- Keeps gear grease away from the motor, brake and encoder inside a compact joint drive.
- Datum: the plane where the gear ends; depths run toward the motor.
- Outside, it sits in a recess of the motor cup, 51.43 mm across and 0.7 mm deep.
- In the middle it holds a rotary shaft seal 16 × 22 × 3, which runs on a 16 mm rotor hub. The seal goes in from the gear side.
- The stator's windings begin at depth 1.0, between diameters of 37.6 and 46.8 mm.
- A rotor web 29 mm across turns at depth 4.0.
- Gear parts turn right up to the datum.
- No load but the seal's press fit and its drag. Warm, oily on one side.
- 300 a year.

There is 1 mm between gear and windings, so most of this part can only be a thin disc. At 0.7 mm it fills its recess flush and leaves 0.3 mm to the copper. Its 51.4 mm rim has 0.03 mm of play, enough for a film of adhesive that also seals.

The 3 mm seal needs more depth than the disc has. Inside the windings there is room, so the middle rises into a collar 26 mm across and 3.7 mm high, which stops 0.3 mm short of the turning web. The seal's seat is 22 mm with a small lead-in on the gear side. A 0.5 mm lip of 20 mm bore stops the seal, so it can't be pushed through into the rotor.

I turn it from 6061 aluminium in one chucking, which keeps the seal's seat true to the rim. The motor side is sunk with the parting blade. It is then anodised.

CAD program (FreeCAD, mm):

```python
"""Partition. The datum lies at z = 25, and z runs toward the motor."""

import FreeCAD as App
import Part
from FreeCAD import Vector

LEAD_IN = 0.3
MOTOR_Z = 25
PARTITION_D, PARTITION_T, SEAL, SEAL_Z = 51.4, 0.7, (16, 22, 3), 25.2  # they keep the grease of the gear from motor and brake


def turned(profile):
    """A half section of corners (radius, z), revolved about z."""
    points = [Vector(r, 0, z) for r, z in profile]
    face = Part.Face(Part.makePolygon(points + points[:1]))
    return face.revolve(Vector(0, 0, 0), Vector(0, 0, 1), 360)


SEAL_END = SEAL_Z + SEAL[2]
PARTITION_PROFILE = [(SEAL[1] / 2 + LEAD_IN, MOTOR_Z), (PARTITION_D / 2, MOTOR_Z), (PARTITION_D / 2, MOTOR_Z + PARTITION_T), (SEAL[1] / 2 + 2, MOTOR_Z + PARTITION_T), (SEAL[1] / 2 + 2, SEAL_END + 0.5),
                     (SEAL[1] / 2 - 1, SEAL_END + 0.5), (SEAL[1] / 2 - 1, SEAL_END), (SEAL[1] / 2, SEAL_END), (SEAL[1] / 2, MOTOR_Z + LEAD_IN)]


def make_partition():
    return turned(PARTITION_PROFILE)


result = make_partition()
Part.show(result)
```
